A magnetic sensor's head needs a body that carries its circuit into an actuator slot with a 5.2 mm mouth; 200,000 are needed a year. Measured from the slot floor (x) and the head's underside (z), a steel clamp block fills x 0 to 7.5, z 5 to 10, and behind it on the axis z 7.5 runs a 3.5 mm shank to x 12.6, square over its last 0.6, where a 4.5 mm screw head bears with 400 N; a dovetail rail under the block, x 1.6 to 11.7, reaches down to z 4.5, 1.6 wide at its foot and 1.1 at its neck. The body holds a board of 14.2 x 3.6 x 0.4 mm with parts up to 0.9 high, its sensing end near the slot floor and an LED 13.35 from that end, and a 2.6 mm cable pulled with 20 N; all is sealed in poured resin, works from -20 to +70 °C, and must stay within x 30 and 6 mm of width.

The body has to grip the steel without a joint, so it is PA6-GF30 moulded round shank and rail. A tower from x 7.5 to 12.5 encloses the shank and ends 0.1 short of it, so the screw head presses on steel only. The nose is 3.2 wide and starts 0.2 off the slot floor, leaving the clamp to bear there.

Inside the nose 1.6 mm remains between 0.8 walls, too narrow for a flat board, so the board stands on edge in a pocket 4 deep. The pocket is open below for board and resin, with 0.5° of draft. Two ribs with flared notches 0.5 wide guide the board's edge, and a stop lies behind it. A 1 mm window at x 14.7 faces the LED.

The collar's 2.5 bore squeezes the jacket and holds the resin back; its flared mouth leads the cable in. Two ribs 2.3 apart pinch the jacket where the resin bonds to it.

The part in FreeCAD (millimetres):

```python
"""Housing."""

import math

import FreeCAD as App
import Part
from FreeCAD import Vector

BODY_L, BODY_W, BODY_H = 23, 4.6, 4.8
NOSE_L, NOSE_W, NOSE_H = 6.4, 3.2, 5
NOSE_X = 0.2  # the nose stays off the slot floor, so that only the steel clamp bears there
TOWER_L, TOWER_H, TOWER_R = 5, 9.9, 0.6
COLLAR_L, COLLAR_D, CABLE_Z = 3.2, 4.1, 2.4
WINDOW_X, WINDOW_Z, WINDOW_D = 14.7, 1.7, 1
SPOT_X, SPOT_L, SPOT_DEPTH = 20.6, 1.6, 0.1
EDGE_R = 0.3
WALL, POCKET_H, DRAFT = 0.8, 4, 0.5
RIB_XS, RIB_W, RIB_H, RIB_PLAY, RIB_LEAD = (3.5, 14.5), 0.8, 0.5, 0.1, 0.3
CABLE_D = 2.6
COLLAR_BORE, FLARE_L, FLARE_ANGLE = CABLE_D - 0.1, 1.2, 7
PINCH_X, PINCH_GAP, PINCH_R = 20.5, CABLE_D - 0.3, 0.6
BOARD_L = 14.2
BOARD_T = 0.4
BOARD_X = 1.3
BOARD_Y = 0.5
BOARD_END = BOARD_X + BOARD_L
CAGE_L = 7.5
CAGE_W = 5
SHANK_D, SHANK_BORE, SHANK_L = 3.5, 2.7, TOWER_L + 0.1
SEAT_L = 0.6
KEEL_X, KEEL_END, KEEL_W, KEEL_NECK, KEEL_H = 1.6, 11.7, 1.6, 1.1, 0.5
SCREW_Z = NOSE_H + CAGE_W / 2
CLAMP = Vector(0, 0, SCREW_Z)
OUTLET = Vector(BODY_L, 0, CABLE_Z)
X_DIR = Vector(1, 0, 0)


def head_plan(inset=0, z=0):
    """Outline of nose and body."""
    tip = NOSE_X + NOSE_W / 2
    r = NOSE_W / 2 - inset
    y = BODY_W / 2 - inset
    shift = inset * math.tan(math.atan2((BODY_W - NOSE_W) / 2, CAGE_L - NOSE_L) / 2)
    half = [(tip, r), (NOSE_L + shift, r), (CAGE_L + shift, y), (BODY_L - inset, y)]
    points = [Vector(px, -py, z) for px, py in half] + [Vector(px, py, z) for px, py in half[::-1]]
    arc = Part.Arc(points[-1], Vector(tip - r, 0, z), points[0])
    return Part.Wire(Part.makePolygon(points).Edges + [arc.toShape()])


def pocket():
    """Room for board, cable end and resin, with the LED's window."""
    draw_in = POCKET_H * math.tan(math.radians(DRAFT))
    room = Part.makeLoft([head_plan(WALL), head_plan(WALL + draw_in, POCKET_H)], True, True)
    rib_z = POCKET_H - RIB_H
    slot_y = BOARD_Y - BOARD_T / 2
    slot_r = (BOARD_T + RIB_PLAY) / 2
    for x in RIB_XS:  # ribs with flared notches take the board's edge
        x0 = x - RIB_W / 2
        rib = Part.makeBox(RIB_W, BODY_W, RIB_H, Vector(x0, slot_y - BODY_W / 2, rib_z))
        half = [(slot_r + RIB_LEAD, rib_z), (slot_r, rib_z + RIB_LEAD), (slot_r, POCKET_H)]
        points = [Vector(x0, slot_y + y, z) for y, z in half]
        points += [Vector(x0, slot_y - y, z) for y, z in half[::-1]]
        notch = Part.Face(Part.makePolygon(points + points[:1])).extrude(Vector(RIB_W, 0, 0))
        room = room.cut(rib.cut(notch))
    # stop behind the board
    room = room.cut(Part.makeBox(RIB_W, BODY_W, RIB_H, Vector(BOARD_END + RIB_PLAY, -BODY_W / 2, rib_z)))
    for side in (-1, 1):  # ribs that pinch the jacket
        foot = Vector(PINCH_X, side * (PINCH_GAP / 2 + PINCH_R), 0)
        room = room.cut(Part.makeCone(PINCH_R - draw_in, PINCH_R, POCKET_H, foot))
    window = Part.makeCylinder(WINDOW_D / 2, BODY_W / 2, Vector(WINDOW_X, 0, WINDOW_Z), Vector(0, -1, 0))
    return room.fuse(window).removeSplitter()


def shank():
    """The part of the steel clamp that lies in the housing: a tube that takes the screw's load off the plastic,
    and a dovetail keel that carries nose and tower."""
    seat_x = CAGE_L + SHANK_L - SEAT_L
    stem = Part.makeCylinder(SHANK_D / 2, SHANK_L - SEAT_L, Vector(CAGE_L, 0, 0), X_DIR)
    seat = Part.makeBox(SEAT_L, SHANK_D, SHANK_D, Vector(seat_x, -SHANK_D / 2, -SHANK_D / 2))
    seat = seat.makeFillet(EDGE_R, [e for e in seat.Edges if abs(e.CenterOfMass.x - seat_x - SEAT_L / 2) < 0.01])
    half = [(KEEL_W / 2, -CAGE_W / 2 - KEEL_H), (KEEL_NECK / 2, -CAGE_W / 2), (KEEL_NECK / 2, -SHANK_BORE / 2)]
    points = [Vector(KEEL_X, y, z) for y, z in half] + [Vector(KEEL_X, -y, z) for y, z in half[::-1]]
    keel = Part.Face(Part.makePolygon(points + points[:1])).extrude(Vector(KEEL_END - KEEL_X, 0, 0))
    return stem.multiFuse([seat, keel])


housing = Part.Face(head_plan()).extrude(Vector(0, 0, TOWER_H))
housing = housing.cut(Part.makeBox(CAGE_L, BODY_W, TOWER_H, Vector(0, -BODY_W / 2, NOSE_H)))
housing = housing.cut(Part.makeBox(BODY_L, BODY_W, TOWER_H, Vector(CAGE_L + TOWER_L, -BODY_W / 2, BODY_H)))

side_y = BODY_W / 2 - 0.01
top = [e for e in housing.Edges if e.CenterOfMass.z > TOWER_H - 0.01 and abs(e.CenterOfMass.y) > side_y]
housing = housing.makeFillet(TOWER_R, top)
upper = [e for e in housing.Edges if abs(e.CenterOfMass.z - BODY_H) < 0.01 and abs(e.CenterOfMass.y) > side_y]
lower = [e for e in housing.Edges if e.CenterOfMass.z < 0.01]
housing = housing.makeFillet(EDGE_R, upper + lower)

collar = Part.makeCylinder(COLLAR_D / 2, COLLAR_L, OUTLET, X_DIR)
collar = collar.makeFillet(EDGE_R, [e for e in collar.Edges if e.CenterOfMass.x > BODY_L + COLLAR_L - 0.01])
housing = housing.fuse(collar).removeSplitter()
bore_l = COLLAR_L + 2 * WALL
housing = housing.cut(Part.makeCylinder(COLLAR_BORE / 2, bore_l, OUTLET + X_DIR * (COLLAR_L - bore_l), X_DIR))
# leads the cable in and eases its bend
flare_r = COLLAR_BORE / 2 + FLARE_L * math.tan(math.radians(FLARE_ANGLE))
housing = housing.cut(
    Part.makeCone(COLLAR_BORE / 2, flare_r, FLARE_L, OUTLET + X_DIR * (COLLAR_L - FLARE_L), X_DIR)
)

spot_r = WINDOW_D / 2
x1, x2 = SPOT_X - SPOT_L / 2 + spot_r, SPOT_X + SPOT_L / 2 - spot_r
y, z1, z2 = -BODY_W / 2, WINDOW_Z - spot_r, WINDOW_Z + spot_r
spot = Part.Wire([
    Part.LineSegment(Vector(x1, y, z1), Vector(x2, y, z1)).toShape(),
    Part.Arc(Vector(x2, y, z1), Vector(x2 + spot_r, y, WINDOW_Z), Vector(x2, y, z2)).toShape(),
    Part.LineSegment(Vector(x2, y, z2), Vector(x1, y, z2)).toShape(),
    Part.Arc(Vector(x1, y, z2), Vector(x1 - spot_r, y, WINDOW_Z), Vector(x1, y, z1)).toShape(),
])
housing = housing.cut(Part.Face(spot).extrude(Vector(0, SPOT_DEPTH, 0)))
housing = housing.cut(pocket())
housing = housing.cut(shank().translated(CLAMP))

result = housing
Part.show(result)
```
